The crane's red, amber and green signal column needs a place to stand on the outside of the slewing column, where people on site can see it.

The lamp weighs 0.5 kg, is 54 mm in diameter and 290 mm tall. It has an M20 x 1.5 stud, 20 mm long, with a nut 30 mm across flats, and its lead comes out of the stud downward.

Take the cheek plate's flat outer face as datum. The lamp's foot stands level. At this height a battery slides past when the ballast moves, with its near face 89 mm from the cheek, so nothing may reach that far. The nut must be reachable with a spanner. The part lives outdoors and is shaken during travel. We build 150 cranes a year.

A flat tongue is enough for half a kilogram: laser-cut S355, 6.35 mm thick, welded to the cheek along its 70 mm root. A folded bracket would need screws and tapped holes in the cheek for no gain.

The hole sits 38 mm from the cheek. The lamp's rim then clears the cheek by 11 mm, and the nut underneath has about 20 mm for a spanner. The hole is 22.3 mm, which leaves the M20 stud loose until the nut is tight.

The tongue reaches out 72 mm, 7 more than the lamp, and so meets a flat wall before the lamp does. It does not guard the lamp's 290 mm from a branch or beam that comes in above it. Its reach of 72 mm leaves 17 mm to the passing battery. The two outer corners are rounded to 20 mm.

CAD program (build123d, mm):

```python
"""Signal shelf."""

from build123d import *

T6 = 6.35


def outline(corners, plane=Plane.XY):
    """A polygon; a third number rounds that corner."""
    if sum(a[0] * b[1] - a[1] * b[0] for a, b in zip(corners, corners[1:] + corners[:1])) < 0:
        corners = corners[::-1]
    with BuildSketch(plane) as sketch:
        Polygon(*[c[:2] for c in corners], align=None)
        for corner in corners:
            if len(corner) > 2:
                fillet(sketch.vertices().sort_by_distance((*corner[:2], 0))[0], corner[2])
    return sketch.sketch


def bores(d, points, plane=Plane.XY, depth=None):
    """Holes square to the plane: right through, or so deep into what lies under it."""
    with Locations(*[plane.location * Pos(*p) for p in points]):
        if depth:
            Cylinder(d / 2, depth, align=(Align.CENTER, Align.CENTER, Align.MAX), mode=Mode.SUBTRACT)
        else:
            Hole(d / 2)


with BuildPart() as part:
    extrude(outline([(-35, 0), (-35, -72, 20), (35, -72, 20), (35, 0)]), T6)
    bores(22.3, [(0, -38)])

result = part.part
```
